- Keeps a push link in the middle of its pin, inside a robot finger's linkage. One sits on each side of the link.
- Pin: 3.96 mm, ground steel, pushed through while the spacer is held loosely in place.
- Gap to fill: 7.1 mm, between the link's flank and a flat lever.
- The smallest eye it faces is 6.6 mm across, and it shouldn't overhang that.
- Load: only the link's sideways drift, a few newtons. Link and lever swing against it.
- No grease, dry indoor use.
- 540 a year.

Nothing here carries real force, so the spacer should be light, slippery and quick to make. Acetal runs dry against aluminium and turns cleanly from rod; 540 a year is too few to pay for a mould.

It is 7 mm long, leaving 0.1 mm of side play so that it never clamps the link. The outside is 6.4 mm, just inside the smallest eye. The bore is 4.1 mm, loose on the pin.

Fitting is the awkward moment, since the pin has to find a piece that hangs free in the gap. A 0.5 mm lead-in at both ends of the bore lets the pin centre the spacer, and the spacer can go in either way round.

The part in build123d (millimetres):

```python
"""Link spacer."""

from build123d import *

SLEEVE_PLAY = 0.1
LEAD_IN, WIDE_LEAD_IN = 0.3, 0.5  # in metal; in plastics
LINK_PIN_D = 4
SPACER_D, SPACER_L = 6.4, 7


def turned(profile):
    """The solid that a list of (radius, z) gives about z."""
    with BuildPart() as piece:
        with BuildSketch(Plane.XZ) as half:
            with BuildLine():
                Polyline(profile, close=True)
            make_face()
        revolve(half.sketch, Axis.Z)
    return piece.part


def eye(d, length, lead_in=LEAD_IN):
    """A through hole with a lead-in at each end; its middle lies on z = 0."""
    half = [(0, length / 2), (d / 2 + lead_in, length / 2), (d / 2, length / 2 - lead_in)]
    return turned([*half, *((r, -z) for r, z in reversed(half))])


pin = LINK_PIN_D
outside = SPACER_D
length = SPACER_L

with BuildPart() as sleeve:
    Cylinder(outside / 2, length)
    add(eye(pin + SLEEVE_PLAY, length, WIDE_LEAD_IN), mode=Mode.SUBTRACT)

result = sleeve.part
```
